- Fairing and cooling fan round the hub of a drone's upper rotor, at up to 21,500 rpm.
- Datum: rotor axis and the plane of the blade hinges.
- Hub: four flange ends on a 41 circle, from 4 to 7 above the plane; two M2.5 threads 15.5 from the axis, on a line square to that through the hinges. On the same line two screw heads, 4.7 across and 1.4 high, stand under the flange, 9.5 from the axis. The hub's body, 39 x 11.6, ends 4 below the plane; a dimple in that end, 7 along the hinges' line and 3.5 beside it, is its mark.
- Two blades, 17 wide, hinge 15.5 out. They hang down when folded and swing out level. Their pins must be reachable with the fairing on.
- A fixed cowl begins 10.5 above the plane. Another rotor's hub turns from 22.5 below, and its stem, 8 across, rises on the axis to 8.5 below.
- It must draw air out past the motor above, and allow balancing to G6.3.
- 60 a year.

The blades need a slot right across, which cuts the fairing into two halves that want to fly apart. A closed rim joins them above, and two ties, 2 thick and 13.5 high, cross the slot below.

At the rim the speed is 63 m/s. A plain ring would see 1,000 x 63² = 4 MPa. The slot's corners see more, perhaps 16, which a spin test must prove. PA12 is light and allows walls of 1.2 outside and 1.3 at the floor and the slot, so I sinter it upright.

The slot is 21 wide, 4 more than a blade. The body is 30.5 high and stays 1.5 under the cowl and 1 above the lower hub.

Printing cannot centre it well enough. The eye is bored to 41 on the hub's flange, and the two screws only clamp. Six vents in the rim throw the air outward. Eight pockets in the floor take balancing putty, and side holes reach the blade pins.

CAD program (CadQuery, mm):

```python
"""Spinner. Two hollow facetted halves, between which the upper blades hang. A closed rim and two ties hold them together at speed,
and the rim's vents make it the fan that draws air through the tail and the motors. Its eye is bored to the hub's pilot.
Painted, it is balanced on its own hub in two planes to G6.3, by putty in the floor's pockets and cuts in the rim; the notch goes to the hub's mark."""

import math
import cadquery as cq

GIMBAL_Z = 219
PLATFORM_Z = (-4.5, 3.5)
MOTOR_H = 23
BELL_HOLES = 19
SPINNER_Z, SPINNER_R, SPINNER_SLOT, SPINNER_WALL, SPINNER_CHAMFER = (163, 193.5), (24.3, 27.8), 21, 1.3, 3
SPINNER_EYE, SPINNER_VENT, SPINNER_BOLT, SPINNER_PAD, TIE_X, TIE_T, TIE_FOOT = 20.5, (11, 2), 15.5, 2.5, 7.5, 2, 166
HUB_MARK = (7, 3.5)  # a centre drill's dimple
TRIM_D, TRIM_DEPTH, TRIM_R, TRIM_ANGLES = 2.4, 3, 19, (48, 72, 108, 132)  # pockets for balancing putty in the spinner's floor
UPPER_Z = 184.5
UPPER_R = 15.5
HUB_W = 11.6
HUB_END = 4
HUB_FLANGE = 3
SIDES = (1, -1)


def sin(angle):
    return math.sin(math.radians(angle))


def cos(angle):
    return math.cos(math.radians(angle))


def polar(radius, angle):
    return radius * cos(angle), radius * sin(angle)


BELL_Z = GIMBAL_Z + PLATFORM_Z[0] - MOTOR_H
HUB_SCREWS = [(0, s * BELL_HOLES / 2) for s in SIDES]
SPINNER_SCREWS = [(0, s * SPINNER_BOLT) for s in SIDES]


def block(xs, ys, zs):
    """A box between two x, two y and two z."""
    size = [abs(b - a) for a, b in (xs, ys, zs)]
    return cq.Workplane("XY").box(*size).translate((sum(xs) / 2, sum(ys) / 2, sum(zs) / 2))


def boss(points, d, zs):
    """An upright cylinder at each point, between two z."""
    return cq.Workplane("XY", origin=(0, 0, zs[0])).pushPoints(points).circle(d / 2).extrude(zs[1] - zs[0])


def spinner_body(inset):
    foot, head = (
        cq.Sketch()
        .polygon([polar(radius - inset, 22.5 + 45 * (i % 8)) for i in range(9)])
        .vertices()
        .fillet(4)
        .moved(cq.Location(cq.Vector(0, 0, z - UPPER_Z)))
        for z, radius in zip(SPINNER_Z, SPINNER_R)
    )
    return cq.Workplane("XY").placeSketch(foot, head).loft()


low, high = (z - UPPER_Z for z in SPINNER_Z)
rim, half, wide = BELL_Z - UPPER_Z - HUB_FLANGE, SPINNER_SLOT / 2, (-40, 40)
ties = [(s * (TIE_X - TIE_T / 2), s * (TIE_X + TIE_T / 2)) for s in SIDES]
trims = [polar(TRIM_R, turn + angle) for turn in (0, 180) for angle in TRIM_ANGLES]

rooms = (
    spinner_body(SPINNER_WALL)
    .intersect(block(wide, wide, (low + SPINNER_WALL, rim)))
    .cut(block(wide, (-half - SPINNER_WALL, half + SPINNER_WALL), (low, high)))
)
for xs in ties:
    rooms = rooms.cut(block(xs, wide, (low, high)))
for s in SIDES:
    rooms = rooms.cut(block((-TIE_X, TIE_X), (s * (SPINNER_BOLT - 3), s * 40), (rim - SPINNER_PAD, high)))

slot = block(wide, (-half, half), (low, rim))
for xs in ties:
    slot = slot.cut(block(xs, wide, (TIE_FOOT - UPPER_Z, -HUB_END - 1)))

spinner = (
    spinner_body(0)
    .edges(">Z").chamfer(SPINNER_CHAMFER)
    .edges("<Z").fillet(1.5)
    .cut(rooms)
    .cut(slot)
    .union(boss(trims, TRIM_D + 1.8, (low + 0.5, low + TRIM_DEPTH + 0.9)))
    .cut(boss(trims, TRIM_D, (low, low + TRIM_DEPTH)))
    .cut(boss([(HUB_MARK[0], half + 0.1)], 1.2, (low, low + 0.5)))
    .cut(boss([(0, 0)], 2 * SPINNER_EYE, (rim, high)))
)

vent = block((SPINNER_EYE - 3, 40), (-SPINNER_VENT[0] / 2, SPINNER_VENT[0] / 2), (rim + 1.5, rim + 1.5 + SPINNER_VENT[1]))
for a in (45, 90, 135, 225, 270, 315):
    spinner = spinner.cut(vent.rotate((0, 0, 0), (0, 0, 1), a))

spinner = (
    spinner
    .cut(boss(HUB_SCREWS, 5.4, (rim - 2, rim + HUB_FLANGE)))
    .cut(boss(SPINNER_SCREWS, 2.7, (rim - SPINNER_PAD, rim)))
    .cut(boss(SPINNER_SCREWS, 5.4, (rim - SPINNER_PAD + low - high, rim - SPINNER_PAD)))
)

blade_pin = cq.Workplane("XZ", origin=(UPPER_R, HUB_W / 2, 0)).circle(5.4 / 2).extrude(-20)  # a blade is changed with the spinner on
for a in (0, 180):
    spinner = spinner.cut(blade_pin.rotate((0, 0, 0), (0, 0, 1), a))

result = spinner
```
